A planetary reducer turns a robot's gripper through one pair of spur gears. Design the small gear, on the reducer's shaft.

Distances run down from the reducer's mounting face:

- shaft: 20 mm, shoulder at 17 mm, end at 56 mm, with a 6 mm key and an M8 thread in its end;
- mounting plate down to 15 mm;
- mating wheel: 96 teeth, module 2, 20° pressure angle, C45, from 30 to 55 mm, its axis 120 mm away;
- torque on this gear: 25 N·m steady, 70 N·m peak, in both directions.

The gears run open, in dust. The wheel stops and reverses with every bag, so play must stay small, yet the teeth must never bind. One per machine, 120 a year.

With a 120 mm centre distance and a 96-tooth wheel of module 2, the pinion has 24 teeth and the ratio is 4. Each of its teeth meshes four times as often as the wheel's, so it gets the better steel, 42CrMo4, turned and then hobbed.

The teeth are 30 mm wide, from 27 to 57 mm below the mounting face, so they cover the 25 mm wheel with 2 to 3 mm over. At peak the tooth force is 70 / 0.024 = 2.9 kN, or about 170 MPa at the root by Lewis.

A 36 mm hub fills the space up to the shaft's shoulder. The whole gear is 40 mm long on 39 mm of shaft, so an end washer clamps the gear and not the shaft. Above the keyway 8.7 mm of steel remains under the teeth. They are thinned by 0.12 mm for play.

The model, in build123d:

```python
"""Wrist pinion. z runs up from its lower end, which sits 57 mm below the reducer's mounting face."""

import math
from collections import namedtuple
from build123d import *

CUT, STANDING = Mode.SUBTRACT, (Align.CENTER, Align.CENTER, Align.MIN)
Key = namedtuple("Key", "w h shaft_depth hub_depth length")
Servo = namedtuple("Servo", "side length cover flange pilot circle screw shaft shaft_length key power")
Plug = namedtuple("Plug", "thread d height nose")
Planetary = namedtuple("Planetary", "d length pilot circle screw shaft neck shaft_length key end_screw servo ratio")
Gear = namedtuple("Gear", "module teeth z0 z1")


def polar(r, angle):
    return r * math.cos(math.radians(angle)), r * math.sin(math.radians(angle))


def pair(half, middle=0.0):
    return middle - half, middle + half


PITCH = {4: 0.7, 5: 0.8, 6: 1, 8: 1.25, 10: 1.5, 12: 1.75, 16: 2}
FINE_PITCH = {12: 1, 17: 1, 20: 1.5, 23: 1, 25: 1.5}
CLEAR = {4: 4.5, 5: 5.5, 6: 6.6, 8: 9, 10: 11, 12: 13.5, 16: 17.5}
COUNTERBORE = {4: 8, 5: 10, 6: 11, 8: 14, 16: 26}
SUNK_HEAD = 2.24  # ISO 10642
KEY_6 = Key(6, 6, 3.5, 2.8, 20)
LEAD_IN = 0.5
BACKLASH = 0.06
SMALL_POWER_PLUG = Plug(17, 22, 38, 24)
SMALL_SERVO = Servo(80, 103, 22, 8, 70, 90, 6, 19, 35, KEY_6._replace(length=25), SMALL_POWER_PLUG)
WRIST_REDUCER = Planetary(80, 97, 60, 70, 6, 20, 17, 56, KEY_6._replace(length=32), 8, SMALL_SERVO, 12)
WRIST_GEAR = Gear(2, 24, 0, 30)


def block(xs, ys, zs, mode=Mode.ADD):
    with Locations((sum(xs) / 2, sum(ys) / 2, sum(zs) / 2)):
        Box(*(abs(b - a) for a, b in (xs, ys, zs)), mode=mode)


def slab(sketch, z0, z1, mode=Mode.ADD, plane=Plane.XY):
    extrude(plane.offset(z0) * sketch, z1 - z0, dir=plane.z_dir, mode=mode)


def outline(corners):
    """A polygon through corners (x, y) or (x, y, radius)."""
    if sum(a[0] * b[1] - a[1] * b[0] for a, b in zip(corners, [*corners[1:], corners[0]])) < 0:
        corners = corners[::-1]
    with BuildSketch() as sketch:
        Polygon(*[c[:2] for c in corners], align=None)
        for r in sorted({c[2] for c in corners if len(c) > 2}):
            fillet([v for v in sketch.vertices() if any(c[2:] == (r,) and math.dist(c[:2], (v.X, v.Y)) < 1e-6 for c in corners)], r)
    return sketch.sketch


def spin(section, mode=Mode.ADD):
    """Revolves a section of (diameter, z) about z."""
    revolve(Plane.XZ * outline([(d / 2, z) for d, z in section]), Axis.Z, mode=mode)


def stepped(steps, bore=False):
    """The (diameter, z) line of steps (diameter, from, to), with a lead-in at each end and on each shoulder that faces an end."""
    out, line = -1 if bore else 1, []
    for k, (d, z0, z1) in enumerate(steps):
        eased = d - 2 * out * LEAD_IN
        line += [(eased, z0), (d, z0 + LEAD_IN)] if all(out * (eased - s[0]) > 0.1 for s in steps[:k]) else [(d, z0)]
        line += [(d, z1 - LEAD_IN), (eased, z1)] if all(out * (eased - s[0]) > 0.1 for s in steps[k + 1:]) else [(d, z1)]
    return line


def plain_bore(d, steps):
    return [(d, steps[0][1], steps[-1][2])]


def hole_d(holes):
    return CLEAR[holes.size] if holes.kind in ("clear", "sunk", "bored") else holes.size


def thread_pitch(holes):
    return (FINE_PITCH if holes.kind == "fine" else PITCH)[holes.size]


def tap_drill(holes):
    return round(holes.size - thread_pitch(holes) + 0.01, 1)


def drilled_depth(holes):
    return holes.depth + 3 * thread_pitch(holes)


def drill(*sets):
    for holes in sets:
        with Locations(*[Plane(p, z_dir=holes.along) for p in holes.points]):
            Cylinder(hole_d(holes) / 2, holes.depth, align=STANDING, mode=CUT)
            if holes.kind == "sunk":
                Cone(SUNK_HEAD * holes.size / 2, 0, SUNK_HEAD * holes.size / 2, align=STANDING, mode=CUT)
            if holes.kind == "bored":
                Cylinder(COUNTERBORE[holes.size] / 2, holes.recess, align=STANDING, mode=CUT)
            if holes.kind == "blind":
                Cylinder(tap_drill(holes) / 2, drilled_depth(holes), align=STANDING, mode=CUT)
                with Locations((0, 0, drilled_depth(holes))):
                    Cone(tap_drill(holes) / 2, 0, 0.3 * tap_drill(holes), align=STANDING, mode=CUT)


def keyway(d, key, z0, z1):
    block((0, d / 2 + key.hub_depth), pair(key.w / 2), (z0, z1), CUT)


def involute_teeth(gear, addendum=1.0, dedendum=1.25, backlash=BACKLASH, root_fillet=0.38):
    """The outline of a 20 degree spur gear with a tooth on +x."""
    pitch_r = gear.module * gear.teeth / 2
    base_r, root_r, tip_r = pitch_r * math.cos(math.radians(20)), pitch_r - dedendum * gear.module, pitch_r + addendum * gear.module
    unrolled = lambda r: math.degrees(math.tan(math.acos(base_r / r)) - math.acos(base_r / r))
    blend = [(root_r + up * root_fillet * gear.module, math.degrees(out * root_fillet * gear.module / root_r)) for up, out in ((1.3, 0), (0.37, 0.35), (0, 1))]
    start_r = max(base_r, blend[0][0])
    radii = [start_r + (tip_r - start_r) * (k / 5) ** 1.5 for k in range(6)]
    flank = [(r, math.degrees((math.pi / 2 - backlash) / gear.teeth) + unrolled(pitch_r) - unrolled(r)) for r in radii]
    edges, step, foot = [], 360 / gear.teeth, flank[0][1]
    for middle in (k * step for k in range(gear.teeth)):
        for side in (-1, 1):
            edges.append(Edge.make_spline([Vector(polar(r, middle + side * a)) for r, a in flank]))
            edges.append(Edge.make_three_point_arc(*(polar(r, middle + side * (foot + a)) for r, a in blend)))
            if start_r > blend[0][0]:
                edges.append(Edge.make_line(polar(blend[0][0], middle + side * foot), polar(start_r, middle + side * foot)))
        edges.append(Edge.make_three_point_arc(*(polar(tip_r, middle + s * flank[-1][1]) for s in (-1, 0, 1))))
        edges.append(Edge.make_three_point_arc(*(polar(root_r, middle + a) for a in (foot + blend[-1][1], step / 2, step - foot - blend[-1][1]))))
    return Face(Wire(edges))


def gear_d(gear):
    return gear.module * (gear.teeth + 2)


WRIST_PINION = [(gear_d(WRIST_GEAR), WRIST_GEAR.z0, WRIST_GEAR.z1), (36, WRIST_GEAR.z1, 40)]
gear = WRIST_GEAR
blank = WRIST_PINION
bore = WRIST_REDUCER.shaft
key = WRIST_REDUCER.key
holes = ()

with BuildPart() as part:
    slab(involute_teeth(gear), gear.z0, gear.z1)
    for hub in (step for step in blank if step[0] < gear_d(gear)):
        spin([(0, hub[1]), *(p for p in stepped(blank) if p[0] <= hub[0]), (0, hub[2])])
    spin([(0, blank[0][1]), *stepped(plain_bore(bore, blank), True), (0, blank[-1][2])], CUT)
    keyway(bore, key, blank[0][1], blank[-1][2])
    drill(*holes)

result = part.part
```
